The glass condenser of our evaporator hangs sideways from the drive, held by a single large nut. Students must be able to undo it by hand.

Measure from the end face of the drive's barrel:
- The barrel has an M76 x 2 outside thread, reaching 8 mm back from this face toward the drive. Screw heads follow at 20 mm.
- The condenser's flange, 50 mm across, sits inside the barrel with its back level with the face.
- Behind the flange the glass neck is 41 mm across. It begins to widen about 25 mm from the face, but on its underside a drain gutter comes out at 5 mm and slopes away from the neck. At 11.5 mm from the face it stands 24.5 mm from the neck's axis.
- A garter spring, 7 mm thick and 41 mm inside, can be stretched over the flange and lies against its back. The nut acts on this ring, never on the glass.

The nut has to pass over the flange. Condenser and water weigh an estimated 11 N, 140 mm out to the side, and a full receiver adds 10 N at 83 mm: about 2,400 N mm. Solvent drips are likely. 3,000 a year, please.

The nut must slip over a 50 mm flange and then pull on it, which only works through the ring. Its throat is 51 mm wide, so it passes the glass; once the ring is on, it can't come back. Behind the throat the opening flares to 55 mm, which leaves 3 mm to the gutter at the nut's end when the nut is tight. Undoing it takes 8.5 mm of travel, and after about 5 mm the nut would meet the sloping gutter. So for the last 3.5 mm the condenser must be held and drawn out along with the nut, or the nut pushes on the glass; the users' instructions must say so.

On the throat's drive side a 45 degree cone meets the ring. It pushes the ring forward against the flange and inward against the neck, so the ring can't spread and slip out. The steel coils also spread the load on the glass. Tipping by 2,400 N mm across the ring's 48 mm circle pulls with about 50 N, which three full turns of a 76 mm thread carry easily.

The grip is 85.5 mm across and 20 mm long, with eight flutes 2.4 mm deep for a whole hand.

Injection moulding on an unscrewing core gives thread, cone and flutes in one shot. PBT-GF30 is stiff and stands solvent drips. A groove round the cone, 4.5 mm deep, avoids a thick lump there, and the end wall is 3 mm.

CAD program (build123d, mm):

```python
"""Condenser nut. The barrel's end face is at z = -51, and +z points toward the drive."""

from math import cos, radians, sin, tan
from build123d import *

CUT = Mode.SUBTRACT


def polar(r, angle):
    return r * cos(radians(angle)), r * sin(radians(angle))


NECK_THREAD = (76, 2)
NUT_THROAT = (25.5, -57.95)


def outline(points):
    """A face through (x, y); (x, y, R) rounds that corner; (x, y, xm, ym) is reached by an arc through (xm, ym)."""
    edges = [Edge.make_three_point_arc(a[:2], b[2:4], b[:2]) if len(b) > 3 else Edge.make_line(a[:2], b[:2]) for a, b in zip(points, points[1:] + points[:1])]
    face = Face(Wire(edges))
    for p in points:
        if len(p) % 2:
            face = face.fillet_2d(p[-1], [face.vertices().sort_by_distance((*p[:2], 0))[0]])
    return face if face.normal_at().Z > 0 else -face


def revolved(profile, mode=Mode.ADD):
    add(Solid.revolve(Plane.XZ * outline(profile), 360, Axis.Z), mode=mode)


def turned(side, mode=Mode.ADD):
    """All that lies between a side profile (r, z) and the axis."""
    revolved([(0, side[0][1]), *side] + [(0, side[-1][1])] * (side[-1][0] > 0), mode)


def fluted(d, z0, z1, count, depth, share=0.6):
    """A grip with round flutes over that share of its rim, narrowing toward z1."""
    rims = []
    for r, z in ((d / 2, z0), (d / 2 - abs(z1 - z0) * tan(radians(1.5)), z1)):
        step, points = 360 / count, []
        for k in range(count):
            points += [(*polar(r, (k + share / 2) * step), *polar(r - depth, k * step)), (*polar(r, (k + 1 - share / 2) * step), *polar(r, (k + 0.5) * step))]
        rims.append(Pos(0, 0, z) * Rot(0, 0, step / 2) * outline(points).outer_wire())
    add(Solid.make_loft(rims, ruled=True))


with BuildPart() as nut:
    fluted(85.5, -42.5, -62.5, 8, 2.4, 0.7)
    turned([(NECK_THREAD[0] / 2, -42.5), (NECK_THREAD[0] / 2, -59.5), (30, -59.5), (29.5, -55), (28.45, -55), NUT_THROAT, (25.6, -59), (27.5, -62.5)], CUT)

result = nut.part
```
